Design the lid of a narrow electronics box on a prosthetic hand, for a single hand this year. The box measures 23.5 x 54 mm outside, with 2 mm walls. Take the middle of its opening at the walls' top as datum, y along the box and z outward. The wall at x = 9.75 to 11.75 is shared with a taller box and has a gap from y = -25 to 21.5; the taller box's own lid, fitted afterwards, comes down over that gap to z = 3.1. The opposite wall may be notched up to 1 mm deep inside, but its vent slots reach within 2 mm of the top at about y = -14.3, -3.8, 6.7 and 17.2. The controller inside gives off a little heat. Only handling loads act, in dry indoor air.

Since the taller box's lid comes down over one long edge, that edge needs no catch of its own. The lid is a 3 mm PLA plate, printed. Its inner edge reaches into the gap as a tab 46 mm long, 0.25 mm short of the gap at each end, and 0.1 mm remains under the other lid.

The outer edge has one hook, 6 mm long, which reaches 0.7 mm into the wall. It sits at y = 1.5, midway between two vent slots, where the wall is whole.

A lip 1.5 mm thick and 3 mm deep locates the lid with 0.25 mm of play. It is left off along the gap, where there is no wall to guide it. Four slanted slots of 13 x 1.8 mm let warm air out.

The model, in build123d:

```python
"""Controller cover."""

from build123d import *

ON_BASE = (Align.CENTER, Align.CENTER, Align.MIN)
DECK_Y = 27
BOX_WALL = 2
SERVO_BOX = ((-35, 23), (DECK_Y, 48), (21, 94))  # x, y, z
CONTROL_BOX = ((SERVO_BOX[0][1] - BOX_WALL, 44.5), (DECK_Y, 43.5), (30.5, 84.5))
BOX_Z = sum(SERVO_BOX[2]) / 2
WINDOW_TOP = 79
COVER_T = 3
LIP_T, LIP_H, LIP_PLAY = 1.5, 3, 0.25
BARB, BARB_L, BARB_DROP = 0.7, 6, 1.5  # reach into the wall, length, crest under the wall's top
HOOK_LEDGE = 0.45
BARB_SHIFT = 1.5
COVER_VENT = (13, 1.8)
CONTROL_COVER_ROWS, CONTROL_COVER_SLANT = (19, 7.5, -7.5, -19), 47


def block(x, y, z):
    """A box between limits."""
    with BuildPart() as box:
        with Locations((x[0], y[0], z[0])):
            Box(x[1] - x[0], y[1] - y[0], z[1] - z[0], align=Align.MIN)
    return box.part


def within(limits, by=BOX_WALL):
    return limits[0] + by, limits[1] - by


def barb(ledge, length=BARB_L, play=0):
    """About the inner top edge of a wall, with y into it; with play, its notch. With a square ledge it is a hook; without, a ramp lets it go."""
    root, back = LIP_PLAY + BARB - ledge - BARB_DROP, -LIP_PLAY - LIP_T / 2
    crest = [(BARB, -BARB_DROP - 0.2), (BARB, -BARB_DROP)] + ([(BARB - ledge, -BARB_DROP)] if ledge else [])
    with BuildPart() as part:
        with BuildSketch(Plane.YZ):
            Polygon((back, -LIP_H), (-LIP_PLAY, -LIP_H), *crest, (-LIP_PLAY, root), (back, root), align=None)
            if play:
                offset(amount=play, kind=Kind.INTERSECTION)
        extrude(amount=length / 2, both=True)
    return part.part


def barb_seats(box):
    """Place and ledge of each barb, in the cover's frame, on walls that are long enough to spring aside.
    The servo cover hooks in at the finger end and clicks at the wrist end; the controller cover hooks into the outer wall."""
    (left, right), (low, high) = within(box[0]), within(box[2])
    if box is SERVO_BOX:
        return [(Rotation(0, 0, turn) * Location((0, (high - low) / 2)), ledge) for turn, ledge in ((0, HOOK_LEDGE), (180, 0))]
    return [(Rotation(0, 0, 90) * Location((BARB_SHIFT, (right - left) / 2)), HOOK_LEDGE)]


def cover(box, vents):
    """A cover about the middle of its inner face: x across, y toward the fingers, z outward."""
    x, _, z = box
    width, length = x[1] - x[0], z[1] - z[0]
    lip_w, lip_l = (size - 2 * (BOX_WALL + LIP_PLAY) for size in (width, length))
    with BuildPart() as part:
        Box(width, length, COVER_T, align=ON_BASE)
        chamfer(part.faces().sort_by(Axis.Z)[-1].edges(), 0.5)
        with BuildSketch():
            RectangleRounded(lip_w, lip_l, 1)
            Rectangle(lip_w - 2 * LIP_T, lip_l - 2 * LIP_T, mode=Mode.SUBTRACT)
        extrude(amount=-LIP_H)
        chamfer(part.faces().sort_by(Axis.Z)[0].outer_wire().edges(), 0.3)
        add([place * barb(ledge) for place, ledge in barb_seats(box)])
        with BuildSketch():
            for u, v, slant in vents:
                with Locations((u, v)):
                    SlotOverall(*COVER_VENT, rotation=90 - slant)
        extrude(amount=COVER_T, mode=Mode.SUBTRACT)
    return part.part


def window_span():
    """Along a cover: what fits into the gap in the dividing wall."""
    return within((CONTROL_BOX[2][0] + BOX_WALL - BOX_Z, WINDOW_TOP - BOX_Z), LIP_PLAY)


x, _, z = CONTROL_BOX
edge, end = (x[1] - x[0]) / 2, (z[1] - z[0]) / 2
wall, (low, high) = edge - BOX_WALL - LIP_PLAY, window_span()
with BuildPart() as part:
    add(cover(CONTROL_BOX, [(-BOX_WALL / 2, v, CONTROL_COVER_SLANT * (-1) ** j) for j, v in enumerate(CONTROL_COVER_ROWS)]))
    # its inner edge reaches into the gap in the dividing wall, and has no lip there
    add([block((wall, edge), span, (0, COVER_T)) for span in ((-end, low), (high, end))], mode=Mode.SUBTRACT)
    add(block((0, edge), within((-end, end), BOX_WALL + LIP_PLAY + LIP_T), (-LIP_H, 0)), mode=Mode.SUBTRACT)

result = part.part
```
